- Holds one pivot pin of a base door on a tablet packer's steel cabinet; one sits below each door and one above.
- Datum: the pivot axis, upright. The pin is a 6 mm grooved pin, driven into the lug.
- The cabinet post's front face is 15 mm behind the axis and centred on it, 25 mm wide with 4 mm corner radii.
- The door's front face is 10 mm ahead of the axis; nothing may show in front of it.
- Above the door there are 6 mm to the next panel, and the door bush's flange takes 1 mm of that.
- Load: a 3 kg door plus 100 N pressed down on its free edge, so 130 N downward at the lower pivot and about 95 N sideways at both.
- Dry room. 600 a year.

The 6 mm gap above the door settles the thickness: 4 mm leaves room for the bush flange and some play. The lug is a flat S235 blank, laser cut with its 6 mm hole and welded to the post.

It is 24 mm wide, so it stays 0.5 mm inside the post's sides. It runs from the post to 8 mm ahead of the axis, 2 mm behind the door's face. That leaves 5 mm of steel in front of the hole. The front corners have a 4 mm radius.

The post's rounded corners leave 17 mm of flat face behind the lug. Counting only that width, 130 N x 15 mm on a 17 x 4 mm section (45 mm³) gives 43 MPa, and the sideways load adds under 10 MPa, far below yield. The same piece serves above and below, left and right.

The model, in FreeCAD:

```python
"""Pivot lug. The pivot axis stands at x = 0, y = 10; y = 0 is the door's front face, +y runs toward the post, and z = 0 is the lug's underside."""

import FreeCAD as App
import Part
from FreeCAD import Vector

FRONT_POST = (25, 75)
PIVOT_DEEP = 10
LUG = 4

lug = Part.makeBox(24, FRONT_POST[0] - 2, LUG, Vector(-12, 2, 0))
front_corners = [e for e in lug.Edges if e.BoundBox.ZLength > LUG / 2 and e.CenterOfMass.y < 3]
lug = lug.makeFillet(4, front_corners)
lug = lug.cut(Part.makeCylinder(6 / 2, LUG, Vector(0, PIVOT_DEEP, 0)))

result = lug
Part.show(result)
```
